A racing quadcopter lifts itself on four propellers; this one turns anticlockwise seen from above. Clubs break them often.

- Diameter: 3 inches (76.2 mm), by class rule.
- It sits on a flat seat 8 mm across and centres on a plain 5 mm stud.
- A lock nut with a 10.6 mm flange clamps it from above. The stud leaves room for a hub up to 7 mm thick.
- Up to 3 N of lift. The motor gives 27 mN m continuously at 29,000 rpm.
- It should bend in a knock before it breaks.
- The mould has two halves and no slides, and walls thinner than about 1 mm don't fill reliably.
- 6,000 a year, and spares.

Polycarbonate suits a blade that gets hit, and the quantity pays for a mould. The three blades are twisted but never overlap along the axis, so the two halves part straight from them. A hub that narrowed upwards over its whole height would catch: below the blades, where the lower half forms it, its foot would be up to 0.05 mm a side too wide to draw. So the hub narrows by 0.6 degrees towards both ends, downwards below 1.5 mm and upwards above 5.4 mm. Between these heights the blades climb round it and both halves form it, so a taper either way would catch in one of them; there it is straight. Polycarbonate shrinks by about 0.6%, here 0.03 mm a side, which frees the straight part.

At 29,000 rpm a blade of about 0.44 g, with its centre 20 mm out, pulls with some 80 N. The section is therefore 2 mm thick at the root, with a blend into the hub, and thins to 1 mm at the tip. I estimate 10 MPa at the root, to be tested. Only the rounded nose and the trailing edge go below 1 mm; the trailing edge tapers to 0.3 mm.

The blade is about 12 mm wide between 13 and 19 mm radius. Its angle falls from 29 degrees at 13 mm radius to 21 degrees at 33 mm, because the outer parts move faster.

The hub is 10.4 mm across and 7 mm high, which backs nearly all of the nut's flange. Its bore is reamed to 5.03 mm after moulding, so that it runs true.

The model, in build123d:

```python
"""Propeller CCW."""

import functools
import math
from build123d import *

HUB_D, HUB_H, HUB_BORE, HUB_DRAFT = 10.4, 7, 5.03, 0.6  # reamed to centre on the M5 propeller shaft
HUB_STRAIGHT = (1.5, 5.4)  # heights between which both mould halves form the hub; it narrows towards its ends
BLADES = 3
BLADE_WALL = 1  # the least that fills
AEROFOIL = [(0.01, 0.45, 0.1), (0.04, 0.8, 0.25), (0.1, 0.98, 0.55), (0.3, 1, 1), (0.6, 1, 0.7), (0.8, 1, 0.2), (0.88, 0.92, 0.05), (0.94, 0.64, 0), (1, 0.3, 0)]
BLADE = [(2.4, 3.2, 4.6, -3.2, 2.2, 2, 1.6), (4.8, 3.9, 5.1, -3.8, 1.6, 2, 0.7), (5.4, 3.9, 5.3, -3.8, 1.4, 2, 0.35), (6.4, 4.1, 5.7, -3.9, 1.2, 1.9, 0.1),
         (8.4, 4.7, 6.2, -4.4, 1, 1.8, 0), (13, 5.4, 6.7, -5.1, 0.9, 1.6, 0), (18.8, 5.5, 6.9, -5.1, 1.5, 1.4, 0), (24.5, 5.2, 6.7, -4.8, 2.1, 1.3, 0),
         (29.3, 4.6, 6.2, -4.4, 2.5, 1.2, 0), (32.7, 4, 5.7, -3.9, 2.6, 1.2, 0), (35, 3.1, 5.2, -3.6, 2.5, 1.1, 0), (36.3, 1.4, 4.4, -3.6, 2.2, 1.1, 0),
         (37.3, -1, 3.2, -3.8, 1.9, 1, 0), (37.9, -2.9, 2.2, -4.1, 1.6, 1, 0)]


def on_chord(row, hand, part, lift=0):
    """A point over the chord, which is wrapped round the axis; the blade's two ends are flat."""
    radius, lead_y, lead_z, trail_y, trail_z = row[:5]
    y = lead_y + (trail_y - lead_y) * part
    x = radius if row in (BLADE[0], BLADE[-1]) else math.sqrt(radius ** 2 - y ** 2)
    return Vector(x, hand * y, lead_z + (trail_z - lead_z) * part + lift)


def blade_section(row, hand):
    _, lead_y, lead_z, trail_y, trail_z, thick, blend = row
    slant = math.hypot(1, (lead_z - trail_z) / (lead_y - trail_y))  # from a thickness to its height
    back, face = ([on_chord(row, hand, part, slant * (side * BLADE_WALL / 2 * wall + camber * rise) + side * blend * part ** 0.4) for part, wall, rise in AEROFOIL]
                  for side, camber in ((1, thick - BLADE_WALL), (-1, 0)))
    steps = [math.sqrt(part) for part, _, _ in AEROFOIL]
    skin = Edge.make_spline([*face[::-1], on_chord(row, hand, 0), *back], parameters=[*(-step for step in steps[::-1]), 0, *steps])
    return Wire([skin, Edge.make_line(back[-1], face[-1])])


@functools.cache
def propeller_moulding(hand):
    """The propeller before its bore is made."""
    blade = Solid.make_loft([blade_section(row, hand) for row in BLADE])
    low, high = HUB_STRAIGHT
    slope = math.tan(math.radians(HUB_DRAFT))
    with BuildPart(mode=Mode.PRIVATE) as moulding:
        with BuildSketch(Plane(Rot(0, 0, 180 / BLADES) * Plane.XZ.location)):
            Polygon((0, 0), (HUB_D / 2 - low * slope, 0), (HUB_D / 2, low), (HUB_D / 2, high),
                    (HUB_D / 2 - (HUB_H - high) * slope, HUB_H), (0, HUB_H), align=None)
        revolve(axis=Axis.Z)
        with PolarLocations(0, BLADES):
            add(blade)
    return moulding.part


@functools.cache
def propeller(hand):
    moulding = propeller_moulding(hand)
    with BuildPart() as prop:
        add(moulding)
        Hole(HUB_BORE / 2)
    return prop.part


result = propeller(1)
```
